Design the upright wall of a small chiller's liquid tank. It stands between a floor and a roof plate, both stainless 304, 160 × 258 mm with 25 mm corners, and must join them tightly all round. Their inner faces are 137.6 mm apart.

From the tank's vertical centre line, a cooling coil and its stays fill ±72.2 mm across and ±120 mm lengthwise; the wall must not touch them. Outside, the tank slides into a foam tub that leaves 0.1 mm a side at the floor.

The liquid is water with up to 60% glycol, from -20 °C to room temperature, and stands up to 128 mm deep under an overflow. At least 4.5 L must fit with the coil in place; coil and fittings take 0.3 L. The tank is open to the air, so the liquid's own weight is the only pressure. It must never leak, as electrical parts are near. Make 1,000 a year.

Leaks start at seams, so I want as few as possible. The wall is one strip of stainless 304, laser cut, with its four corners rolled to 25 mm and closed by a single upright weld. 304 bears glycol and welds to the plates of the same steel.

The weld lies in the middle of a 160 mm end wall. The wall is flat for 110 mm there, so the torch runs straight and stays away from the corners. A root gap of 0.1 mm is left for it.

The sheet is 1.2 mm thick. At the bottom the pressure is 1,100 × 9.81 × 0.128 ≈ 1.4 kPa. Taking that over the full height, a strip of wall sees 0.0014 × 138² / 8 / (1.21² / 6) ≈ 14 MPa, far below yield.

The inside section is 39,800 mm², which holds 5.1 L at 128 mm, or 4.8 L with the coil. The wall stays 6.6 mm clear of the stays at the sides and 7.8 mm clear of the coil at the ends.

The part in CadQuery (millimetres):

```python
"""Tank shell. The tank's vertical centre line stands at x = 0, y = 313; z = 0 is the floor plate's inner face."""

import cadquery as cq

DEPTH = 465
T = 1.21
TANK_W, TANK_L, TANK_R, TANK_Y, TANK_H = 160, 258, 25, 313, 140


def tank_plan(grown=0):
    return (
        cq.Sketch()
        .rect(TANK_W + 2 * grown, TANK_L + 2 * grown)
        .vertices()
        .fillet(TANK_R + grown)
        .reset()
    )


plane = cq.Workplane("XY", origin=(0, TANK_Y, 0))

shell = plane.placeSketch(tank_plan()).extrude(TANK_H - 2 * T)
shell = shell.cut(plane.placeSketch(tank_plan(-T)).extrude(TANK_H))
shell = shell.cut(
    plane.box(0.1, DEPTH - TANK_Y, TANK_H, centered=(True, False, False))
)  # root gap of the welded seam

result = shell
```
